The lower shell of a feeder's hopper leads food powders from a 250 mm barrel down to a 100 mm outlet. Some of these powders cling and arch.
- Datum: the outlet's edge, on the hopper's axis.
- Outlet: welded to a pipe neck of 100 outside and 97 inside. No ledge may face the falling powder.
- Top: a joint ring with a bore of 250.4, 9.4 high, is welded round the shell, its upper face 161.7 up.
- Two arms are welded on at opposite sides, from 36 to 85 up. Each carries up to 340 N.
- A vibrator's base, 40 × 40, is welded on at the rear, 65 up, and strikes with 60 N.
- The shell holds up to 10 kg of powder together with the barrel above.
- It stays in the machine and is wiped out daily, so it needs a smooth inside and must suit food.
- 60 a year, without press tools.

The wall's slope decides whether clinging powder slides. I lean it 30° from the axis, which makes the cone 130 high. At 45° it would be 55 lower, but powder could hang on it; at 20° it would need 206, more than the joint's height allows.

Above the cone, a straight part of 32 takes the joint ring and keeps the ring's weld 20 away from the bend. The bend has an inside radius of 6, which a cloth reaches. At the outlet the cone's bore is slightly smaller than the neck's, so no edge catches powder.

Spinning gives the whole shell without a lengthwise seam, and for 60 a year it needs only formers. The reduction from 250 to 100 hardens the steel, so it is done in two stages with an anneal between them. The outlet is cut open on the lathe.

The material is 316L, 1.52 thick, which suits food and welds to ring, neck and arms. It is polished after welding.

The model, in OpenSCAD:

```openscad
// Cone.

$fn = 360;

THIN = 1.52;
HOPPER_R = 125;
NECK_R = 50;
CONE_ANGLE = 30;
KNUCKLE = 6;
RING_Z = [580, 698];
RIM_GASKET = 3;
FERRULE_Z = 401;
FERRULE_GASKET = 1.6;
CONE_FERRULE_L = 15;
CONE_Z = FERRULE_Z + FERRULE_GASKET / 2 + CONE_FERRULE_L;
CONE_H = (HOPPER_R - NECK_R) / tan(CONE_ANGLE);

TOP_Z = RING_Z[0] - RIM_GASKET / 2 - CONE_Z;
ARC_STEPS = 12;

// Both skins of the knuckle bend about one centre.
knuckle_x = HOPPER_R - THIN - KNUCKLE;
knuckle_z = CONE_H + (KNUCKLE + THIN) * tan(CONE_ANGLE / 2);

// Knuckle arc, from the cone up to the cylinder.
function knuckle(r) = [
    for (i = [0 : ARC_STEPS])
        let (a = -CONE_ANGLE * (1 - i / ARC_STEPS))
        [knuckle_x + r * cos(a), knuckle_z + r * sin(a)]
];

function reversed(points) = [for (i = [len(points) - 1 : -1 : 0]) points[i]];

module section() {
    polygon(concat(
        [[NECK_R - THIN / cos(CONE_ANGLE), 0], [NECK_R, 0]],
        knuckle(KNUCKLE + THIN),
        [[HOPPER_R, TOP_Z], [HOPPER_R - THIN, TOP_Z]],
        reversed(knuckle(KNUCKLE))
    ));
}

rotate_extrude() section();
```
